This housing turns on the fixed inlet spigot of a water cannon and carries the pan drive round a fixed wheel. Datum: swivel axis z; the worm lies along x at y = 55, z = 0 (mm).

- Spigot bearings: outside 100 x 10 from z = -21, and 78 x 10 from z = 14.
- Spigot's water seals: at z = 30 and 36, for a 60 bore, 12 bar.
- Wheel: 96.5 across, 16 wide, about z = 0.
- Retainer ring at z = -19: six M4 on a 110 circle, at 0, 50, 130, 180, 240 and 300 degrees from +x toward +y, 3.4 kN pull.
- Water arm at z = 42: foot 100 across, eight M5 threads on an 88 circle, the first on +x, and on the same circle an 8 mm dowel at 22.5 degrees, midway between two of them.
- Worm bearings: 30 x 7 from x = 75.5, 28 x 12 from x = -65; thrust 1.7 kN.
- Gearmotor at x = 86: 70 square, centred on y = 55, z = 15, M5 bolts 58 apart; its pilot, 30 x 3, lies on the worm's axis.
- Cable tie: one M3 screw in the motor plate's edge, at x = 81, y = 20, z = 23.
- Encoder holder at x = -79: M30 x 1.
- Outdoors, wet; greased; seepage must show. 500 a year.

Drum, worm tube and motor plate in one piece keep the worm's distance from the wheel fixed. At 500 a year that is a sand casting in A356, parted in the worm's plane, with 2 to 3 mm of stock on machined faces.

The bores step down from the open end: 100, 97.5, 78 and 60 mm. One setting on the lathe therefore lines up both bearings and the seal bore. The 97.5 mm chamber clears the wheel by 0.5 mm all round. A register 2 mm deep centres the water arm, and its screws enter from inside the chamber.

The tube is 35 mm outside and 22.5 mm inside, so the 21 mm worm passes. The motor plate is 10 mm thick at the parting and 8 mm under its nuts.

A gallery 1.5 mm high lies between seals and upper bearing, with two 3 mm holes that show seepage. Further holes drain chamber and tube at their lowest points. Hard anodising and paint protect the casting.

The model, in CadQuery:

```python
"""Pan housing. The yoke is the water arm."""

import math
import cadquery as cq

DRAFT = 1.2
STOCK = 2                                 # on cast faces that are machined
EDGE = 0.5
BLEND = 2.5                               # of inside corners on castings
DRILL_POINT = 140
TAP_DRILL = {3: 2.5, 4: 3.3, 6: 5}
CLEARANCE = {5: 5.5}
LOWER_BEARING, UPPER_BEARING = (80, 100, 10, 86), (60, 78, 10, 65.6)     # 6816 and 6812: bore, outside, width, inner ring
LOWER_BEARING_Z, UPPER_BEARING_Z, BEARING_FLOAT = -21, 14, 0.5
NIPPLE_M = 6
NIPPLE_DEPTH = 7
WEEP_D, DRAIN_D, DRAIN_AT = 3, 4, 4.5     # weeps leave the chambers, and drains the worms' tubes, at their lowest points; the last drain's place behind the gearhead's face
GROOVE_W = 4
FACE_WALL, FACE_DEPTH = 2, 2.3            # a face ring is stretched over the wall between its groove and the bore
DOWEL_PROUD = 7
DOWEL_DRILL = 7.8
DOWEL_FREE = 8.06
MODULE = 1.5
WORM_PD = 18
WORM_BORE = 22.5
WHEEL_SHIFT = -0.5                        # profile shift in mm
NEAR_BEARING, FAR_BEARING = (17, 30, 7, 21.2), (12, 28, 12, 17.1)     # 6903 and 3001: bore, outside, width, inner ring
FRAME, FRAME_R, BOLT_PITCH, SHAFT_OFFSET = 70, 5, 58, 15
PILOT_L = 3
MOUNT_M = 30
MOUNT_PITCH = 1
MOUNT_THREAD = 10
MOUNT_NOSE = 14
MOUNT_GLAND = (30.7, 2.7)
GEARHEAD_GLAND = (37, 33, 1.15)
TUBE_D, TUBE_BOSS_D, TUBE_BOSS_L, PLATE_T, PLATE_CAST_T, WEB_T, WEB_W = 35, 38, 18, 8, 10.2, 14, 62
LAND, LAND_CUTTER, PAD_W, PLATE_DRAFT = 6, 10, 20, 1
GALLERY = 1.5                             # between the pan seals and the upper bearing; tell-tale holes lead seepage out of it
PAN_WEEPS, PAN_WEEP_Z = (202.5, 337.5), -10     # one to each side, so that a leaning truck drains too
LEAD_IN = 2.5                             # length of the cone that the O-rings pass
RETAINER_M, RETAINER_PCD, RETAINER_ANGLES = 4, 110, (0, 50, 130, 180, 240, 300)     # clear of the worm and of the inlet's holes
RETAINER_TAP = 10
RETAINER_DRILL = 12
FOOT_DOWEL = 22.5
FOOT_D = 100
FOOT_M = 5
FOOT_PCD = 88
FOOT_SCREWS = 8
LUG_TIE_Z = 23
LUG_TIE_M, LUG_TIE_TAP, LUG_TIE_DRILL = 3, 8, 10


class PAN:
    d, low, face, high, crown = 120, -19, 42, 44, 6
    teeth, near, far = 62, 86, 79
    pad, pad_high = 62, 28
    chamber, roof, upper, seal = 97.5, 16, UPPER_BEARING[1], 60
    step = UPPER_BEARING_Z + UPPER_BEARING[2] + GALLERY
    centres = (teeth * MODULE + WORM_PD) / 2 + WHEEL_SHIFT


def tan(angle):
    return math.tan(math.radians(angle))


def polar(radius, angle):
    return radius * math.cos(math.radians(angle)), radius * math.sin(math.radians(angle))


def turned(outline, plane=cq.Plane.XY()):
    """Revolves a closed outline of (diameter, z) about the plane's z axis."""
    half = cq.Plane(plane.origin, plane.xDir, -plane.yDir)
    return cq.Workplane(half).polyline([(d / 2, z) for d, z in outline]).close().revolve(360, (0, 0, 0), (0, 1, 0))


def rod(d, z0, z1):
    return cq.Workplane("XY", origin=(0, 0, z0)).circle(d / 2).extrude(z1 - z0)


def drill(at, along, d, depth, tap=0, tap_depth=0, point=True):
    """A hole from at, with the drill's point; a tapped length is plain at the thread's diameter."""
    mouth = [(tap, 0), (tap, tap_depth), (d, tap_depth)] if tap else [(d, 0)]
    outline = [(0, 0), *mouth, (d, depth), (0, depth + point * d / 2 / tan(DRILL_POINT / 2))]
    return turned(outline, cq.Plane(origin=at, normal=along))


def blended(*bodies, radius=BLEND):
    """The bodies as one casting, rounded where they meet."""
    casting = bodies[0].val().fuse(*[body.val() for body in bodies[1:]]).clean()
    own_edges = cq.Compound.makeCompound([edge for body in bodies for edge in body.edges().vals()])

    def is_joint(edge):
        return cq.Vertex.makeVertex(*edge.positionAt(0.5).toTuple()).distance(own_edges) > 1e-3

    return cq.Workplane(obj=casting).edges().filter(is_joint).fillet(radius)


WORM = cq.Plane(origin=(0, PAN.centres, 0), xDir=(0, -1, 0), normal=(1, 0, 0))     # z runs along the worm toward the gearhead, x points at the wheel
GEARHEAD_Y, GEARHEAD_Z = PAN.centres, SHAFT_OFFSET
NEAR_SEAT = PAN.near - PILOT_L - BEARING_FLOAT - NEAR_BEARING[2]     # where the 6903 bearing lies on the worm; its outer ring floats both ways
FAR_SEAT = -PAN.far + MOUNT_NOSE + FAR_BEARING[2]                    # where the 3001 bearing's outer ring rests
TUBE_WALL = (TUBE_D - WORM_BORE) / 2


def housing_half(side):
    """The half of a worm housing's casting that lies on this side of the parting, built upward."""
    y = GEARHEAD_Y
    height, pad_height = (PAN.high + STOCK, PAN.pad_high) if side > 0 else (STOCK - PAN.low, 2 * (STOCK - PAN.low))

    drum_top = PAN.d - 2 * 3 * height * tan(DRAFT)
    drum = turned([(0, 0), (PAN.d, 0), (drum_top, 3 * height), (0, 3 * height)],
                  cq.Plane(origin=(0, 0, 0), xDir=(*polar(1, -135), 0), normal=(0, 0, 1)))

    tube_end = PAN.near - PLATE_T / 2
    above_parting = cq.Workplane("XY").box(400, 400, 100, centered=(True, True, False))
    tube = turned([(0, -PAN.far), (TUBE_D, -PAN.far), (TUBE_D, tube_end), (0, tube_end)], WORM).intersect(above_parting)

    top, thickness = (FRAME + 1) / 2 + side * GEARHEAD_Z, PLATE_CAST_T + STOCK + 1
    back, half_width, lean = PAN.near - PLATE_CAST_T, (FRAME + 1) / 2, tan(PLATE_DRAFT)
    profile = (
        cq.Workplane("XZ", origin=(back, y, 0))
        .polyline([(0, 0), (thickness, 0), (thickness - FRAME * lean, FRAME), (FRAME * lean, FRAME)])
        .close()
        .extrude(FRAME, both=True)
    )
    plate = (
        cq.Workplane("YZ", origin=(back, y, 0))
        .polyline([(-half_width, 0), (half_width, 0), (half_width - top * lean, top), (-half_width + top * lean, top)])
        .close()
        .extrude(thickness)
        .edges("|X and >Z")
        .fillet(FRAME_R)
        .intersect(profile)
    )

    web = (
        cq.Workplane("XY", origin=(0, y - WEB_W / 2, 0))
        .rect(PAN.near - PLATE_T / 2, PAN.centres - y + WEB_W / 2, centered=False)
        .extrude(WEB_T / 2, taper=DRAFT)
    )
    pad = (
        cq.Workplane("XY", origin=(0, -(PAN.pad + STOCK) / 2, 0))
        .rect(PAD_W, PAN.pad + STOCK)
        .extrude(pad_height, taper=DRAFT)
    )
    return blended(drum, tube, plate, web, pad).cut(rod(2 * (PAN.pad + STOCK + BLEND), height, 4 * height))


def housing_casting():
    boss_end = TUBE_BOSS_L - PAN.far
    boss = turned([(0, -PAN.far - STOCK - 0.5), (TUBE_BOSS_D, -PAN.far - STOCK), (TUBE_BOSS_D, boss_end),
                   (TUBE_D - 1, boss_end + 4), (0, boss_end + 4)], WORM)
    return (
        housing_half(1)
        .union(housing_half(-1).mirror("XY"))
        .faces(cq.NearestToPointSelector((0, 0, PAN.high + STOCK)))
        .edges()
        .fillet(PAN.crown)
        .union(boss)
    )


def housing_bore():
    """The turned inside, from the open end to the yoke's face."""
    _, seat, width, _ = LOWER_BEARING
    shoulder = LOWER_BEARING_Z + width
    return turned([(0, PAN.low), (seat + 2 * EDGE, PAN.low), (seat, PAN.low + EDGE), (seat, shoulder), (PAN.chamber, shoulder),
                   (PAN.chamber, PAN.roof), (PAN.upper + 2 * EDGE, PAN.roof), (PAN.upper, PAN.roof + EDGE), (PAN.upper, PAN.step),
                   (PAN.seal + 3, PAN.step), (PAN.seal, PAN.step + LEAD_IN), (PAN.seal, PAN.face), (0, PAN.face)])


def worm_bore():
    thread_end, tap_drill = -PAN.far + MOUNT_THREAD + 1, MOUNT_M - MOUNT_PITCH
    gland, gland_end = MOUNT_GLAND[0], -PAN.far + MOUNT_GLAND[1]
    return turned([(0, -PAN.far), (gland + 2 * EDGE, -PAN.far), (gland, EDGE - PAN.far), (gland, gland_end), (MOUNT_M, gland_end),
                   (MOUNT_M, thread_end), (tap_drill, thread_end), (tap_drill, thread_end + 2), (FAR_BEARING[1], thread_end + 2),
                   (FAR_BEARING[1], FAR_SEAT), (WORM_BORE, FAR_SEAT), (WORM_BORE, NEAR_SEAT - BEARING_FLOAT),
                   (NEAR_BEARING[1], NEAR_SEAT - BEARING_FLOAT), (NEAR_BEARING[1], PAN.near - EDGE),
                   (NEAR_BEARING[1] + 2 * EDGE, PAN.near), (0, PAN.near)], WORM)


def drains():
    """Mouth, way, diameter and depth of the holes that let water out: from the chamber, from the pan's gallery, and from the worm's tube on each side of the 6903; the pan's tube has one more beside the 3001."""
    def weep(angle, z, bore):
        return (*polar(PAN.d / 2, angle), z), (*polar(-1, angle), 0), WEEP_D, (PAN.d - bore) / 2 + 1

    floor, edge = WORM_BORE / 2 - 1, GEARHEAD_Z - (FRAME + 1) / 2
    places = [FAR_SEAT + DRAIN_D / 2 + 1, NEAR_SEAT - DRAIN_D / 2, PAN.near - DRAIN_AT]
    return [*[weep(angle, *level) for angle in PAN_WEEPS for level in ((PAN_WEEP_Z, PAN.chamber), (PAN.step - 0.5, PAN.upper))],
            *[((x, PAN.centres, edge), (0, 0, 1), DRAIN_D, -floor - edge) for x in places]]


# What lathe and mill cut from the casting
limits = (
    cq.Workplane("XY")
    .box(PAN.far + PAN.near, 200, 200, centered=(False, False, True))
    .translate((-PAN.far, -PAN.pad, 0))
)
pad_foot = (
    cq.Workplane("XY", origin=(0, -PAN.pad + 10, PAN.low))
    .rect(PAD_W + 3 * BLEND, 30)
    .extrude(-2 * STOCK)
)
groove_inside = PAN.seal + 2 * FACE_WALL
face_groove = (
    cq.Workplane("XY", origin=(0, 0, PAN.face))
    .circle(groove_inside / 2 + GROOVE_W)
    .circle(groove_inside / 2)
    .extrude(-FACE_DEPTH)
)
gearhead_gland = (
    cq.Workplane("YZ", origin=(PAN.near, PAN.centres, 0))
    .circle(GEARHEAD_GLAND[0] / 2)
    .circle(GEARHEAD_GLAND[1] / 2)
    .extrude(-GEARHEAD_GLAND[2])
)
gearhead_bolts = (
    cq.Workplane("YZ", origin=(PAN.near, GEARHEAD_Y, GEARHEAD_Z))
    .rarray(BOLT_PITCH, BOLT_PITCH, 2, 2)
    .circle(CLEARANCE[5] / 2)
    .extrude(-(PLATE_CAST_T + 1))
)

housing = (
    housing_casting()
    .cut(rod(PAN.d + 2, PAN.low - 2 * STOCK, PAN.low))
    .cut(pad_foot)
    .cut(rod(PAN.d + 2, PAN.high, PAN.high + 2 * STOCK))
    .cut(housing_bore())
    .cut(face_groove)
    .intersect(limits)
    .cut(worm_bore())
    .cut(gearhead_gland)
    .cut(gearhead_bolts)
)

# A land for each nut of the gearmotor
for side_y in (1, -1):
    for side_z in (1, -1):
        land = (
            cq.Workplane("XY", origin=(PAN.near - PLATE_T - LAND_CUTTER / 2,
                                       GEARHEAD_Y + side_y * (BOLT_PITCH / 2 - LAND + 10),
                                       GEARHEAD_Z + side_z * (BOLT_PITCH / 2 - LAND)))
            .slot2D(20 + LAND_CUTTER, LAND_CUTTER, 90)
            .extrude(side_z * 3 * LAND)
        )
        housing = housing.cut(land)

housing = housing.cut(drill((0, -PAN.pad, 0), (0, 1, 0), TAP_DRILL[NIPPLE_M], PAN.pad - PAN.chamber / 2 + 1, NIPPLE_M, NIPPLE_DEPTH))
# On the crest of the worm's tube, over the mesh
housing = housing.cut(drill((0, PAN.centres + TUBE_D / 2, 0), (0, -1, 0), NIPPLE_M, TUBE_WALL + 1, point=False))
for hole in drains():
    housing = housing.cut(drill(*hole))

housing = housing.cut(rod(FOOT_D, PAN.face, PAN.high))     # the register of the yoke's foot
housing = housing.cut(drill((*polar(FOOT_PCD / 2, FOOT_DOWEL), PAN.face), (0, 0, -1),
                            DOWEL_DRILL, DOWEL_PROUD + 1.5, DOWEL_FREE, DOWEL_PROUD + 0.7))
foot_screws = (
    cq.Workplane("XY", origin=(0, 0, PAN.roof))
    .polarArray(FOOT_PCD / 2, 0, 360, FOOT_SCREWS)
    .circle(CLEARANCE[FOOT_M] / 2)
    .extrude(PAN.face - PAN.roof)
)
housing = housing.cut(foot_screws)
for angle in RETAINER_ANGLES:
    housing = housing.cut(drill((*polar(RETAINER_PCD / 2, angle), PAN.low), (0, 0, 1),
                                TAP_DRILL[RETAINER_M], RETAINER_DRILL, RETAINER_M, RETAINER_TAP))

# On the rear edge of the pan motor's plate
tie_edge = GEARHEAD_Y - (FRAME + 1) / 2 + LUG_TIE_Z * tan(PLATE_DRAFT)
housing = housing.cut(drill((PAN.near - PLATE_CAST_T / 2, tie_edge, LUG_TIE_Z), (0, 1, -tan(PLATE_DRAFT)),
                            TAP_DRILL[LUG_TIE_M], LUG_TIE_DRILL, LUG_TIE_M, LUG_TIE_TAP))

result = housing
```
